Each of the two small servo motors in a robot's wrist drives a toothed belt and must slide to tension it. This part holds one motor on the wrist's aluminium wall. The datum is the motor's axis on the wall's outer face, x along the belt.

- Motor: 60 mm square, put in through a window 65 mm high (y ±32.5). Its flange face lies level with the wall's outer face. Pilot 50 mm across, 3 mm high. Four plain 4.5 mm holes on a 70 mm circle at 45°, through an 8 mm flange.
- Wall threads: M4 at (±11, ±38.5).
- Travel: 1.5 mm each way along x.
- Room: a round recess of radius 48 mm about the datum. The belt runs from 14.5 mm above the wall.
- Load: belt pull up to 160 N besides its tension; motor 1.6 kg.
- 2,000 a year, all alike.

Since the motor's flange lies level with the wall, a flat plate across the window can hold both, with no bends. It is 4.76 mm mild steel, laser-cut and zinc-plated. That thickness takes the motor's M4 screws in its own threads: a 12 mm screw through the 8 mm flange leaves 4 mm, nearly six turns. No nuts stand up toward the belt.

The plate is 62 x 90 mm, so it rests on up to 12.5 mm of wall above and below the window. Its ends follow a circle of 46 mm radius. With 1.5 mm of travel that makes 47.5 mm, just inside the 48 mm recess; square corners would foul it.

Four slots, 4.5 x 7.5 mm, lie along the belt and give the 3 mm of travel. A hardened washer under each head bridges its slot. The 50.3 mm hole centres the motor by its pilot and leaves room for the end of the pulley's hub.

CAD program (CadQuery, mm):

```python
"""Motor plate."""

import cadquery as cq

THICK_SHEET = 4.76
SERVO_PILOT, SERVO_PCD, SERVO_M = 50, 70, 4
MOTOR_PLATE = (62, 90)
SLOT_D, SLOT_TRAVEL = 4.5, 3

plate = (
    cq.Workplane("XY")
    .circle((MOTOR_PLATE[1] + 2) / 2)
    .extrude(THICK_SHEET)
    .intersect(cq.Workplane("XY").rect(*MOTOR_PLATE).extrude(THICK_SHEET))
)

pilot = cq.Workplane("XY").circle((SERVO_PILOT + 0.3) / 2).extrude(THICK_SHEET)
slots = (
    cq.Workplane("XY")
    .rarray(22, 77, 2, 2)
    .slot2D(SLOT_D + SLOT_TRAVEL, SLOT_D)
    .extrude(THICK_SHEET)
)
tapped = (
    cq.Workplane("XY")
    .polarArray(SERVO_PCD / 2, 45, 360, 4)
    .circle(SERVO_M / 2)
    .extrude(THICK_SHEET)
)

result = plate.cut(pilot).cut(slots).cut(tapped)
```
